- Job: the folding carrying handle in the top of a round robot vacuum cleaner. It lies flush when folded and swings up 90 degrees.
- Datum: x = 0, y = 0 at the robot's middle, y forward, z up from the floor.
- Recess: floor at z 73.5, outer radius 103.6. Inside it stands an island of radius 83.8, cut straight at y 62.7. The recess starts at y = 0.
- Surface to match: z 81 on the island; round it, a border that slopes from z 80.5 at radius 83.8 to 79.3 at 103.6.
- Pivot: two steel pins, 2.5 mm, on an axis at y 5.9, z 75.3, each from x 75.5 to 105.5. From x 85.5 to 101.5 they are knurled, 2.65 mm across, to hold in the handle. Their ends turn in the cover. The recess floor is open under them from y 0.2 to 11.8.
- Load: 4 kg, snatched up at three times its weight, 120 N.
- Fingers must get in ahead of the grip.
- Indoor use; 500,000 a year.

The recess gives the outline: a U whose arms follow the ring between island and rim, joined by a straight grip. I make the grip 22 mm wide, from y 63 to 85, which leaves 18.6 mm ahead of it for fingers.

PC-ABS takes the snatch load better than plain ABS, and moulding gives the curved top in one shot. The handle is cored from below. The grip keeps a 3.1 mm top and 1.8 mm sides. Upright, it bends across its width: 120 N x 188 mm / 4 = 5.6 N m on a section modulus of about 400 mm3, or 14 MPa.

Each arm ends in two lugs that grip the pin on either side of a cored pocket. The heel is rounded to 5.7 mm about the pivot, so it turns clear of the recess's rear edge, 5.9 mm away. The arms slope with the border, and a facet leads up to the flat grip. Two slides form the pin holes.

The model, in FreeCAD:

```python
"""Handle."""

from math import radians, tan
import FreeCAD as App
import Part
from FreeCAD import Vector

FAR = 200  # beyond every piece
draft = 0.6
thin_wall = 1.8
ring_inner_r = 103.6
lens_r, lens_z, lens_edge_z = 83.8, 81, 79.3
grip_y, grip_facet = (63, 85), 6
recess_z = 73.5  # floor of the handle's recess
handle_axis = (5.9, 75.3)
handle_pin_d = 2.5


def outline(*corners):
    """A closed outline through corners (x, y, z)."""
    points = [Vector(*corner) for corner in corners]
    return Part.Face(Part.makePolygon(points + points[:1]))


def across(*corners):
    """An outline of corners (y, z) extruded along x, through the whole product."""
    return outline(*[(-FAR, y, z) for y, z in corners]).extrude(Vector(2 * FAR, 0, 0))


def both(shape):
    """The shape and its mirror image on the left."""
    return Part.makeCompound([shape, shape.mirror(Vector(0, 0, 0), Vector(1, 0, 0))])


inner_r, outer_r, bottom = lens_r + 0.9, ring_inner_r - 0.5, recess_z
heel_r = lens_z - handle_axis[1]


def prism(inset, z0, z1):
    """The handle's plan, inset, from z0 up to z1. It narrows on its way by the draft."""
    height = z1 - z0
    t = height * tan(radians(draft))
    base = Vector(0, 0, z0)

    r, y = inner_r + inset, grip_y[0] + inset
    island = Part.makeCone(r, r + t, height, base)
    island = island.common(across((-FAR, z0), (y, z0), (y + t, z1), (-FAR, z1)))

    r, y0, y1 = outer_r - inset, 12 if inset else 0.2, grip_y[1] - inset
    body = Part.makeCone(r, r - t, height, base)
    body = body.common(across((y0, z0), (y1, z0), (y1 - t, z1), (y0 + t, z1)))
    return body.cut(island)


handle = prism(0, bottom, lens_z)

# the arms slope outward like the border round the island; the grip stays flat
slope = outline(
    (0, lens_r, lens_z - 0.5),
    (0, ring_inner_r, lens_edge_z),
    (0, ring_inner_r, 85),
    (0, lens_r, 85),
).revolve(Vector(0, 0, 0), Vector(0, 0, 1), 360)
slope = slope.common(Part.makeBox(2 * FAR, grip_y[0] + 1.5, 2 * FAR, Vector(-FAR, -1, -FAR)))
# a facet leads up from each arm to the grip
slope = slope.cut(across(
    (grip_y[0] - grip_facet, lens_edge_z - 0.1),
    (grip_y[0], lens_z),
    (grip_y[1], lens_z),
    (grip_y[1], lens_edge_z - 0.1),
))
handle = handle.cut(slope).removeSplitter()

handle = handle.cut(prism(thin_wall, bottom, lens_edge_z - 1.4))

axis_y, axis_z = handle_axis
x_dir = Vector(1, 0, 0)
heel = across((-1, axis_z), (axis_y, axis_z), (axis_y, 85), (-1, 85))
heel = heel.cut(Part.makeCylinder(heel_r, 2 * FAR, Vector(-FAR, axis_y, axis_z), x_dir))
handle = handle.cut(heel)

x0, x1 = inner_r + 1, outer_r - 1.5
boss = Part.makeCylinder(5.6 / 2, x1 - x0, Vector(x0, axis_y, axis_z), x_dir)
handle = handle.fuse(both(boss)).removeSplitter()
handle = handle.cut(Part.makeCylinder(handle_pin_d / 2, 2 * FAR, Vector(-FAR, axis_y, axis_z), x_dir))

x0, x1, y0, y1, z0, z1 = inner_r + 3.5, outer_r - 4, 2.4, 10.2, 70, 77.5
t = (z1 - z0) * tan(radians(draft))
pocket = outline((x0, 0, z0), (x1, 0, z0), (x1 - t, 0, z1), (x0 + t, 0, z1)).extrude(Vector(0, 20, 0))
pocket = pocket.common(across((y0, z0), (y1, z0), (y1 - t, z1), (y0 + t, z1)))
handle = handle.cut(both(pocket))

result = handle.removeSplitter()
Part.show(result)
```
